The stem carries a filter holder and leads its filtrate down through a rubber stopper.

Take the underside of the holder's base as datum and measure downwards. The base ends in a stub, 12 mm outside and 9 mm inside, which reaches 5 mm down. The stopper, with an 11 mm bore, grips from 23 to 48 mm. Below it, a cup has a smooth 12.5 mm bore from 59 to 81 mm, which should keep the holder upright. Below 81 mm the bore narrows and the stem must not touch.

A user may press 40 N down on the funnel's rim, 40 mm off the axis. Filtrate must find no crevice. Autoclaved at 121 °C; 1,000 a year.

A plain tube does everything asked here, so it is sawn from 316 stock, 12 mm outside with a 1.5 mm wall, then deburred. That is exactly the stub's section. A butt weld fused right through and polished leaves no step or crevice for filtrate.

The length is 72 mm. With the 5 mm stub, the end lies 77 mm below the base. So 18 mm of it runs in the cup's bore, and 4 mm stays free before the bore narrows. A stem that ended below the stopper but above 59 mm would have only soft rubber to keep it upright.

The off-centre push gives 40 N x 40 mm = 1,600 N·mm. On a section modulus of 116 mm³ that is 14 MPa, a small part of what annealed 316 bears.

The model, in OpenSCAD:

```openscad
// Stem. z = 0 is its lower end, 77 mm below the underside of the holder's base; z runs upwards.

$fn = 96;

stem_d = 12;
stem_wall = 1.5;
stem_l = 72;

eps = 0.01;

bore = stem_d - 2 * stem_wall;

difference() {
    cylinder(d = stem_d, h = stem_l);
    translate([0, 0, -eps])
        cylinder(d = bore, h = stem_l + 2 * eps);
}
```
